This part joins a drone's swinging camera mount to four rubber dampers above it. From its centre, x to the right and y to the rear, the dampers' M3 screws lie at ±68, ±38 mm. A pivot block hangs below on four M3 screws at ±8.5, ±7 mm, and an M3 ball stud for the roll link stands at −58, −37.5 mm. The roll axis runs along y, 24 mm below the part's underside. About it swings a yoke 230 mm wide and 32 mm deep (y ±16), whose top is 9 mm above the axis, by 16.5° each way. A hard landing loads the pivot with 26 N, and a servo stalled at mid-travel adds 70 N through the link. 300 a year, for outdoor use.

At 16.5° the yoke's raised side reaches the hanger's own level about 49 mm to the side, so a full plate would be struck. The hanger is therefore a cross whose arms spread to the dampers and leave the yoke a way through. They start 6 and 11 mm off the centre, and at that point their inner edges are some 47 mm apart against the yoke's 32.

All holes lie in one plane, so it is laser-cut from 3 mm aluminium 6061-T6 and anodised. The arms are 12 mm wide. The servo rides on the yoke, so the link's 70 N comes back through the pivot, and the front left arm carries it from the lug to the middle pad, over some 45 mm. The dampers feel only the 26 N and the roll couple, so the one at that arm's end, about 55 mm from the pad, pushes back with 70 × 58 / (4 × 68) − 26 / 4 = 8.4 N. That leaves (70 × 45 − 8.4 × 55) / 18 = 149 MPa, below the alloy's yield of some 240 MPa.

The 36 mm square pad backs the pivot block. The link's lug grows out of the front left arm's end, 10 mm from a damper, so that the link stands almost upright at mid-travel. The 3.4 mm holes give the M3 screws some play.

The model, in CadQuery:

```python
"""Gimbal hanger. A cross under the four dampers, with a lug for the roll link."""

import math
import cadquery as cq

PLATE_T = 2
WINDOW_CORNER = 4
POST_X = 68
POST_Y = 38
POSTS = [(sx * POST_X, sy * POST_Y) for sx in (1, -1) for sy in (1, -1)]
HANGER_T = 3
HANGER_ROOT = (6, 11)  # its arms start off the middle, so that the yoke passes them over the roll servo's whole travel
HANGER_ARM_W, HANGER_PAD, HANGER_HOLE = 12, (36, 36), 3.4
ROLL_Z = 171
YOKE_GAP = 28
PIVOT_SCREWS = (17, 14)
ROLL_ANCHOR = (-58, 20)
HORN_TOP = 19
BALL_W = 5
LINK_Y = -(YOKE_GAP / 2 + PLATE_T + HORN_TOP + BALL_W / 2)
LINK_HEAD = cq.Vector(ROLL_ANCHOR[0], LINK_Y, ROLL_Z + ROLL_ANCHOR[1])


def pivot_holes():
    return [(sx * PIVOT_SCREWS[0] / 2, sy * PIVOT_SCREWS[1] / 2) for sx in (1, -1) for sy in (1, -1)]


def on_hanger_arm(x, y, share):
    """A point on the middle of the hanger's arm that ends at x, y."""
    root = cq.Vector(math.copysign(HANGER_ROOT[0], x), math.copysign(HANGER_ROOT[1], y))
    return root + (cq.Vector(x, y) - root) * share


anchor = (LINK_HEAD.x, LINK_HEAD.y)

hanger = cq.Workplane("XY").rect(*HANGER_PAD).extrude(HANGER_T)
for x, y in POSTS:
    middle = on_hanger_arm(x, y, 0.5)
    dx, dy = x - middle.x, y - middle.y
    arm = (
        cq.Workplane("XY")
        .center(middle.x, middle.y)
        .slot2D(2 * math.hypot(dx, dy) + HANGER_ARM_W, HANGER_ARM_W, math.degrees(math.atan2(dy, dx)))
        .extrude(HANGER_T)
    )
    hanger = hanger.union(arm)

lug = (
    cq.Workplane("XY")
    .center(anchor[0], anchor[1] + HANGER_ARM_W / 4)
    .slot2D(HANGER_ARM_W / 2 + HANGER_ARM_W - 2, HANGER_ARM_W - 2, 90)
    .extrude(HANGER_T)
)
web = (
    cq.Workplane("XY")
    .polyline([
        (-POST_X, -POST_Y),
        (-POST_X, -POST_Y - HANGER_ARM_W / 2),
        (anchor[0], anchor[1] - HANGER_ARM_W / 2 + 1),
        anchor,
    ])
    .close()
    .extrude(HANGER_T)
)
hanger = hanger.union(lug).union(web)

hanger = (
    hanger.edges("|Z")
    .filter(lambda e: abs(e.Center().x) < HANGER_PAD[0] / 2 + 1)
    .fillet(WINDOW_CORNER)
)
hanger = (
    hanger.edges("|Z")
    .edges(cq.selectors.NearestToPointSelector(
        (anchor[0] + HANGER_ARM_W / 2, anchor[1] + HANGER_ARM_W / 4, HANGER_T / 2)
    ))
    .fillet(2)
)

holes = (
    cq.Workplane("XY")
    .pushPoints([*POSTS, *pivot_holes(), anchor])
    .circle(HANGER_HOLE / 2)
    .extrude(HANGER_T)
)

result = hanger.cut(holes)
```
